This link carries a robot's elbow drive below the drive that twists the upper arm. Datum is the centre of the twist drive's output face, which looks down: 18 mm pilot, six M3 on a 35 mm circle, one 3 mm dowel at y −17.5. The elbow axis runs along y, 117 mm lower; its drive is 64 mm in diameter, reaches from y −45 to a rear face at y 30, and fixes there with a 50 mm pilot, four M3 on 57 mm and two 3 mm dowels 112.5 degrees either side of downward. Both drives peak at 54 N m, an outstretched load bends the link with 16 N m, a 4 mm cable crosses to the elbow drive's rear 77 mm down, covers leave room to y 42 and need M2.5 fixings, and 200 links are wanted a year. One link serves both arms, turned round, and the forearm folds up to 130 degrees: inboard of y 27 the covers leave only 17.5 degrees either side of the blade's middle, seen from the elbow axis, less their 2.2 mm wall.

The load hangs from one side, so the link is an L with a long blade, and stiffness matters more than strength. A plain 10 mm blade would spring each time the hand stops.

I mill it from heavy aluminium angle and keep the blade 20 mm deep over its first 74 mm, then pocket it from outside to a 6 mm floor with 8 mm walls, thinning to 5. Where it is full width, that channel has 16,000 mm⁴ against 3,300 for a flat 40 × 10 mm bar: nearly five times the stiffness for a sixth more metal.

Below the channel the blade thins to 10 mm and widens to a 32 mm radius round the drive. The cable's 7 mm slot starts there. Twist is the hardest load: 54 N m gives under 100 MPa in shear at the pocket's lower end. The foot is 12 mm thick. Two M2.5 threads in the outer face and two through the pocket's floor take the covers.

CAD program (build123d, mm):

```python
"""Elbow bracket. The origin lies on the twist drive's axis, 133 mm above the centre of its output face."""

import math
from dataclasses import dataclass
from build123d import *

PITCH = {2: 0.4, 2.5: 0.45, 3: 0.5, 4: 0.7, 5: 0.8, 6: 1.0, 8: 1.25, 10: 1.5}
CLEAR = {2: 2.4, 2.2: 2.6, 2.5: 2.9, 2.9: 3.4, 3: 3.4, 4: 4.5, 5: 5.5, 6: 6.6, 8: 9}
DOWEL_PLAY = 0.1
SLIDE = 0.02


@dataclass(frozen=True)
class Drive:
    size: int
    d: float
    length: float
    flange_d: float
    out_pcd: float
    out_m: float
    out_n: int
    out_pilot: float
    rear_pcd: float
    rear_m: float
    rear_pilot: float
    cable: float
    ratio: int
    rated: float
    peak: float

    dowel = property(lambda s: math.ceil(s.out_m * 0.7))


@dataclass(frozen=True)
class Module(Drive):
    bearing_w: float
    cup_room: float
    spline_z: float
    spline_w: float
    spline_pcd: float
    spline_m: float
    spline_screw: float
    pitch_d: float
    boss_d: float
    boss_t: float
    boss_pcd: float
    boss_m: float
    boss_n: int
    boss_bore: float
    stator_d: float
    stack: float
    winding: float
    gap_d: float
    rotor_bore: float
    motor_nm: float
    journal: float
    ball_d: float
    ball_w: float
    tube_d: float
    tube_wall: float
    floor_t: float
    own_m: float
    brake_l: float
    brake_nm: float
    board_d: float
    board_pcd: float
    board_m: float
    pins: tuple  # dowels: diameter, length at the circular spline, length at the rear, and how far those stand out
    seal: tuple  # outside, width
    washer: tuple  # sheet, free height, fitted height, N
    wire: float  # a phase lead, over its insulation
    lead_slot: tuple  # passes the motor's plug
    magnet_d: float
    code_bore: float
    mouths: tuple  # radii at which the bus's inlet, its outlet and the motor's socket open
    brake_socket: tuple  # its place on the driver board

    spline_d = property(lambda s: s.d - 4)
    spline_end = property(lambda s: s.spline_z + s.spline_w)
    lip = property(lambda s: s.spline_w / 2 - 0.5)
    boss_z = property(lambda s: s.bearing_w + 0.8)
    front_z = property(lambda s: s.spline_end + 1.4)
    wall_z = property(lambda s: s.front_z + s.ball_w)
    stack_z = property(lambda s: s.wall_z + 0.6 + s.winding)
    rear_z = property(lambda s: s.stack_z + s.stack + 1.5)
    spigot_z = property(lambda s: s.stack_z + s.stack + s.winding + 0.7)
    split_z = property(lambda s: s.spigot_z + 2)
    floor_z = property(lambda s: s.spigot_z + s.floor_t)
    ring_z = property(lambda s: s.floor_z + s.brake_l + 0.3)
    shaft_end = property(lambda s: s.ring_z + CODE_HUB)
    magnet_z = property(lambda s: s.shaft_end + 0.3)
    board_z = property(lambda s: s.ring_z + 4.2)
    nose_d = property(lambda s: s.journal - 0.5)
    flat_x = property(lambda s: s.nose_d / 2 - 0.04 * s.journal)
    tail_d = property(lambda s: s.journal - 1 if s.brake_l else s.journal)  # the shaft's rear end, and its thread
    tail_flat = property(lambda s: s.tail_d / 2 - 0.04 * s.journal)
    hub_z = property(lambda s: s.floor_z + 0.3)
    hub_flats = property(lambda s: s.journal + 2)
    nut_z = property(lambda s: s.ring_z - 5 if s.brake_l else s.rear_z + s.ball_w)
    nut_d = property(lambda s: s.journal + 1.6)
    thread_z = property(lambda s: s.nut_z + (s.shaft_end - s.nut_z) / 3)  # ahead of it the nut's bore is plain, and centres it
    code_d = property(lambda s: min(s.board_pcd - 2 * s.board_m - 1, s.code_bore + 12))
    tube_z = property(lambda s: s.boss_z - 2.5)
    track_d = property(lambda s: s.tube_d - SLIDE)
    cord = property(lambda s: 0.5 if s.size < 17 else 1)
    guide_t = property(lambda s: 4 if s.size < 17 else 6)
    seat_d = property(lambda s: s.ball_d + SLIDE)
    pocket_z = property(lambda s: s.rear_z + s.ball_w + s.washer[2])
    pin_z = property(lambda s: s.length + s.pins[3] - s.pins[2])
    shaft_bore = property(lambda s: s.tube_d + 0.5)
    bush_d = property(lambda s: s.tube_d + 1)
    brake_screw = property(lambda s: 14 if s.size > 20 else 10)
    brake_seat = property(lambda s: s.spigot_z + s.brake_screw)
    room_d = property(lambda s: s.rear_pilot - 3)
    lead_r = property(lambda s: min(s.room_d, s.stator_d - 3) / 2 - s.lead_slot[1] / 2 - 0.8)


SIZE_17 = Module(17, d=64, length=75, flange_d=43, out_pcd=35, out_m=3, out_n=6, out_pilot=18, rear_pcd=57, rear_m=3, rear_pilot=50, cable=4, ratio=100, rated=18, peak=54,
                 bearing_w=11, cup_room=48, spline_z=27, spline_w=6.5, spline_pcd=54, spline_m=3, spline_screw=35, pitch_d=43.2, boss_d=29, boss_t=2.5, boss_pcd=21, boss_m=4, boss_n=6, boss_bore=13,
                 stator_d=50, stack=8, winding=4, gap_d=35, rotor_bore=26, motor_nm=0.25, journal=15, ball_d=21, ball_w=4, tube_d=10, tube_wall=1,
                 floor_t=3.6, own_m=2.5, brake_l=9, brake_nm=0.3, board_d=46, board_pcd=38, board_m=2.5,
                 pins=(3, 10, 26, 4), seal=(14, 3), washer=(0.2, 1.8, 1, 15), wire=1.4, lead_slot=(12, 4), magnet_d=19, code_bore=22, mouths=(14.7, 12, 14.7), brake_socket=(11.4, -2.2))
PIN_ANGLE = 112.5
CODE_HUB = 1
A3_Z = -58
UPPER_ARM = 250
ELBOW_IN = 7.5
ELBOW_T = (12, 10)
SPINE_DEPTH, SPINE_FLOOR = 20, 6  # the channel's depth, and the floor under its pocket
ELBOW_SPINE = (4, 74, 10, (16, 54, 24))
X, Y, Z = Vector(1, 0, 0), Vector(0, 1, 0), Vector(0, 0, 1)
DOWN = (Align.CENTER, Align.CENTER, Align.MAX)
A3_OUT = A3_Z - SIZE_17.length
A4_Y = SIZE_17.length / 2


def frame(at, z=Z, x=None):
    """A place whose z points along z."""
    z = Vector(z)
    return Plane(origin=tuple(at), z_dir=z, x_dir=x or (Y if abs(z.X) > 0.9 else X - z * z.X)).location


def circle_of(pcd, count, start=0.0, z=0.0, out=Z):
    """Places on a bolt circle."""
    turns = [math.radians(start + 360 * k / count) for k in range(count)]
    return [frame((pcd / 2 * math.cos(t), pcd / 2 * math.sin(t), z), out) for t in turns]


def holes(places, d, depth):
    """Holes that go in at each place, against its z."""
    with Locations(*places):
        Cylinder(d / 2, depth, align=DOWN, mode=Mode.SUBTRACT)


def tapped(places, m, reach):
    """Blind threads for screws that reach so far in."""
    holes(places, m, reach + 2 * PITCH[m])
    holes(places, m - PITCH[m], reach + 5 * PITCH[m])


def polygon(points, radius=0.0):
    area = sum(a[0] * b[1] - a[1] * b[0] for a, b in zip(points, points[1:] + points[:1]))
    with BuildSketch() as sketch:
        Polygon(*(points if area > 0 else points[::-1]), align=None)
        if radius:
            fillet(sketch.vertices(), radius)
    return sketch.sketch


def plan(sizes, z=0.0, inset=0.0):
    """A rounded rectangle (rear, front, half width, corner) at a height."""
    rear, front, half, corner = sizes
    with BuildSketch(Plane.XY.offset(z)) as sketch:
        with Locations(((rear + front) / 2, 0)):
            RectangleRounded(front - rear - 2 * inset, 2 * (half - inset), corner - inset)
    return sketch.sketch


def belt(*circles):
    """The outline that a belt takes round circles (x, y, radius), given anticlockwise; radius 0 is a corner."""
    normals = []
    for a, b in zip(circles, circles[1:] + circles[:1]):
        normals.append(math.atan2(b[1] - a[1], b[0] - a[0]) - math.acos((a[2] - b[2]) / math.dist(a[:2], b[:2])))
    on = lambda c, t: Vector(c[0] + c[2] * math.cos(t), c[1] + c[2] * math.sin(t))
    edges = []
    for k, c in enumerate(circles):
        before, after = normals[k - 1], normals[k]
        if c[2]:
            edges.append(Edge.make_three_point_arc(on(c, before), on(c, before + (after - before) % math.tau / 2), on(c, after)))
        edges.append(Edge.make_line(on(c, after), on(circles[(k + 1) % len(circles)], after)))
    return Face(Wire(edges))


def out_bolts(drive, z=0.0, out=Z):
    return circle_of(drive.out_pcd, drive.out_n, 180 / drive.out_n, z, out)


def rear_bolts(drive, z=0.0, out=Z):
    return circle_of(drive.rear_pcd, 4, 45, z, out)


def rear_pins(drive, z=0.0):
    """Two dowels run from the motor housing through the rear housing into the link, and carry the joint's torque."""
    return [place for k in (-1, 1) for place in circle_of(drive.rear_pcd, 1, k * PIN_ANGLE, z)]


def seat(drive, rear, at, keyhole=0.0):
    """In a sketch: the pilot bore, screw and dowel holes for a drive's rear or output face. The keyhole, toward -x of at, lets the cable pass the drive."""
    with Locations(at):
        Circle((drive.rear_pilot if rear else drive.out_pilot) / 2, mode=Mode.SUBTRACT)
        with Locations(*(rear_bolts(drive) if rear else out_bolts(drive))):
            Circle(CLEAR[drive.rear_m if rear else drive.out_m] / 2, mode=Mode.SUBTRACT)
        if not rear:
            with Locations((drive.out_pcd / 2, 0)):
                Circle((drive.dowel + DOWEL_PLAY) / 2, mode=Mode.SUBTRACT)
        elif drive.size:
            with Locations(*rear_pins(drive)):
                Circle((drive.pins[0] + SLIDE) / 2, mode=Mode.SUBTRACT)
        if keyhole:
            with Locations((-keyhole / 2, 0)):
                SlotOverall(keyhole, math.ceil(1.5 * drive.cable + 1), mode=Mode.SUBTRACT)


def lobe(reach, radius, half_width, flat):
    """One leg of a bracket: parallel from the corner as far as flat, then tangent to a round end about reach."""
    with BuildSketch() as sketch:
        add(polygon([(0, -half_width), (flat, -half_width), (flat, half_width), (0, half_width)]))
        add(belt((flat, half_width, 0), (flat, -half_width, 0), (reach, 0, radius)))
        if radius > half_width:
            fillet(sketch.vertices().filter_by(lambda v: abs(v.X - flat) < 1e-6), 8)
    return sketch.sketch


def leg(drive, rear, reach, half_width, flat, keyhole=0.0, extra=None, turn=0, rim=0.5):
    with BuildSketch() as sketch:
        add(lobe(reach, drive.d / 2 if rear else max(drive.flange_d / 2 + rim, min(half_width, drive.flange_d / 2 + 2)), half_width, flat))
        if extra:
            add(extra)
        seat(drive, rear, Pos(reach, 0) * Rot(0, 0, turn), keyhole)
    return sketch.sketch


def angle(thick, corner, way_a, leg_a, way_b, leg_b):
    """Two legs cut from one aluminium angle; thick is one size, or one for each. Each sketch has x along its leg, from the outer corner, and y along way_b x way_a."""
    thick_a, thick_b = thick if isinstance(thick, tuple) else (thick, thick)
    extrude(Plane(corner, way_a, way_b) * leg_a, thick_a, dir=way_b)
    extrude(Plane(corner, way_b, -way_a) * leg_b, thick_b, dir=way_a)


def long_link(thick, corner, foot, blade, spine):
    """An angle with its foot toward -y, whose hanging blade keeps the stock's whole depth as far as the next module."""
    taper, end, tip, (start, stop, wide) = spine
    outside, far = Plane(corner, -Z, Y), blade.bounding_box().max.Y
    angle(thick, corner, -Y, foot, -Z, blade)
    extrude(outside * (blade & belt((0, far, 0), (0, -far, 0), (taper, -far, 0), (end - 5, 5 - tip, 5), (end - 5, tip - 5, 5), (taper, far, 0))), SPINE_DEPTH, dir=-Y)
    extrude(outside * plan((start, stop, wide / 2, 6)), SPINE_DEPTH - SPINE_FLOOR, dir=-Y, mode=Mode.SUBTRACT)


def spine_screws(side, y, top, spine):
    """For the covers of a long link whose outer face lies at y: beyond both ends of its pocket, and in the pocket's floor."""
    start, stop, _ = spine[-1]
    return [frame((0, y, top - z), Y) for z in (start - 7, stop + 6)] if side > 0 else [frame((x, y - SPINE_DEPTH, top - (start + stop) / 2), -Y) for x in (-7.5, 7.5)]


def lower_screws(side):
    return spine_screws(side, A4_Y - ELBOW_IN + ELBOW_T[1], A3_OUT, ELBOW_SPINE)


s, out = SIZE_17, A4_Y - ELBOW_IN + ELBOW_T[1]
with BuildPart() as part:
    long_link(ELBOW_T, (0, out, A3_OUT), leg(s, False, out, 20, 26), leg(s, True, UPPER_ARM + A3_OUT, 20, 18, s.d / 2 + 10), ELBOW_SPINE)
    tapped(lower_screws(1), 2.5, 5.5)
    holes(lower_screws(-1), 2.5, SPINE_FLOOR)

result = part.part
```
